Inside a 68-way plug, something has to hold the contacts in line, and that is this part. Positions are from the nose's axis and back from the switch's panel face.

The contacts are 0.42 × 0.25 mm, in two rows of 34 at 0.8 mm pitch, with outer faces 1.5 mm apart and exposed to the port's springs. They are pushed in from behind and have barbs 0.5 mm wide. Their ends must be covered, so that a spring can't catch them. Earths reach furthest forward, 1.6 mm ahead of the panel face; signals sit 0.3 mm further back and plug-present contacts, at the row ends, 0.8 mm. Between those ends each row repeats earth, signal, signal, earth eight times.

A metal D-shell, 31.7 × 4.4 mm inside, surrounds the front and ends 2.5 mm ahead of the panel face. Its flange's rear face is at 4.1 mm and must be pressed forward. Housing ribs stand behind at 5.9 mm, round an opening 31 mm wide that reaches from 2.3 mm below the axis to 2.6 mm above it. A 28.5 × 1.0 mm circuit board starts at 6.5 mm, between the tails, which are soldered to it. Plugging pushes back with 40 N. 200,000 a year.

Soldering happens a few millimetres away and the walls between contacts are thin, so I mould it in PPS-GF40, which stands the heat and stays stiff.

The tongue is 27.8 × 1.5 mm. Its slots are 0.45 mm wide, which leaves 0.35 mm of plastic between neighbours and lets the 0.5 mm barbs bite. Each slot stops at a lip, at the depth its contact's role needs, and a channel beneath lets the contact's tip tuck under. All of these run along the tongue, in the mould's opening direction.

Behind the tongue, a D-shaped plug is 0.045 mm a side larger than the shell's bore, to hold the shell until the housing closes. Six pips on the flange's back reach 6.0 mm, so the ribs crush them by 0.1 mm and press the shell's flange forward. Crushed, they total about 0.75 mm²: 40 N gives 53 MPa.

Two rear arms with 1.2 mm slots guide the board.

CAD program (FreeCAD, mm):

```python
"""Insulator. Flange, plug for the shell's root, slotted tongue and two arms that hold the board, about the nose's axis."""

from math import radians, tan
import FreeCAD as App
import Part
from FreeCAD import Vector

FACE_Y = 2.5
WALL = 1.2
GAP = 0.1
FIT = 0.2
INSIDE_Y = FACE_Y + WALL
WAYS, PITCH, PAIRS = 34, 0.8, 8
NOSE_W = 34.4
NOSE_H = 5.2
NOSE_R = 1.7
NOSE_SLANT = 25
SHEET = 0.4
TONGUE_W, TONGUE_Y, TONGUE_LEAD, PIT = 27.8, -2.1, 0.25, 0.45
FLANGE_W = 35.4
FLANGE_H = 8
FLANGE_R = 2
BACK_Y, POCKET_Y, POCKET_W, POCKET_H, ARM_W, ARM_Y = 5.7, 4.9, 27.4, 3, 1.6, 9.5
PRESS = 0.09  # holds the shell on the insulator until the castings clamp both flanges
PIP_X = 16
PIP_Z = 3.2
PIP_D = 0.8
PIP_H = 0.3
CONTACT_T = 0.25
CONTACT_Y = -1.6
ROW_GAP = 1
SLOT_W, SLOT_H, CHANNEL_W, CHANNEL_H, LIP_L = 0.45, 0.27, 0.34, 0.3, 0.12  # the bent tip runs in a channel and ends under a lip
SETBACK = {"earth": 0, "signal": 0.3, "sense": 0.8}
ROLES = ["sense", *["earth", "signal", "signal", "earth"] * PAIRS, "sense"]
WAY_X = [(k - (WAYS - 1) / 2) * PITCH for k in range(WAYS)]
BOARD_W = 28.5
BOARD_T = ROW_GAP
BOARD_Y = 6.5


def run(height, angle):
    """How far a drafted face moves sideways over a height."""
    return height * tan(radians(angle))


def block(width, height, front, back, x=0, z=0):
    """A box from front to back along Y, centred on x and z."""
    return Part.makeBox(width, back - front, height, Vector(x - width / 2, front, z - height / 2))


def round_corners(solid, radius):
    """Fillet the edges that run along Y."""
    edges = [e for e in solid.Edges if abs(e.tangentAt(e.FirstParameter).y) > 0.999]
    return solid.makeFillet(radius, edges)


def nose_plug(grow):
    """The D of the nose, about its own middle, from 2.5 mm behind the panel face to the back of the flange."""
    top, foot, half = NOSE_W / 2, NOSE_W / 2 - run(NOSE_H, NOSE_SLANT), NOSE_H / 2
    corners = [(-foot, -half), (foot, -half), (top, half), (-top, half), (-foot, -half)]
    outline = Part.Face(Part.makePolygon([Vector(x, FACE_Y, z) for x, z in corners]))
    plug = outline.makeOffset2D(grow).extrude(Vector(0, BACK_Y - FACE_Y, 0))
    return round_corners(plug, NOSE_R + grow)


def contact_ways():
    """For each contact a slot that ends at a lip, and beneath it a channel that runs on to the pit in the tongue's end."""
    ways = []
    channel_z = (ROW_GAP - CHANNEL_H) / 2
    slot_z = (ROW_GAP + SLOT_H) / 2
    for x, role in zip(WAY_X, ROLES):
        lip = CONTACT_Y + SETBACK[role] + LIP_L
        for side in (-1, 1):
            ways.append(block(CHANNEL_W, CHANNEL_H, TONGUE_Y + PIT, POCKET_Y, x, side * channel_z))
            ways.append(block(SLOT_W, SLOT_H, lip, POCKET_Y, x, side * slot_z))
    return ways


flange = round_corners(block(FLANGE_W, FLANGE_H, INSIDE_Y + SHEET, BACK_Y), FLANGE_R)
tongue = block(TONGUE_W, ROW_GAP + 2 * CONTACT_T, TONGUE_Y, FACE_Y)
tongue = tongue.makeChamfer(TONGUE_LEAD, [e for e in tongue.Edges if e.CenterOfMass.y < TONGUE_Y + 0.001])
arms = block(POCKET_W + 2 * ARM_W, POCKET_H, BACK_Y, ARM_Y)
insulator = flange.fuse(nose_plug(PRESS / 2 - SHEET)).fuse(tongue).fuse(arms).removeSplitter()

for y, width, height in ((POCKET_Y, POCKET_W, POCKET_H), (BOARD_Y, BOARD_W + GAP, BOARD_T + FIT)):
    insulator = insulator.cut(block(width, height, y, ARM_Y))

pips = [
    Part.makeCone(PIP_D / 2, PIP_D / 2 - PIP_H, PIP_H, Vector(x, BACK_Y, z), Vector(0, 1, 0))
    for x in (-PIP_X, 0, PIP_X)
    for z in (-PIP_Z, PIP_Z)
]
insulator = insulator.multiFuse(pips).removeSplitter()

insulator = insulator.cut(contact_ways())
pits = [block(PIT, PIT, TONGUE_Y, TONGUE_Y + PIT, x) for x in WAY_X]
insulator = insulator.cut(pits)

result = insulator.removeSplitter()
Part.show(result)
```
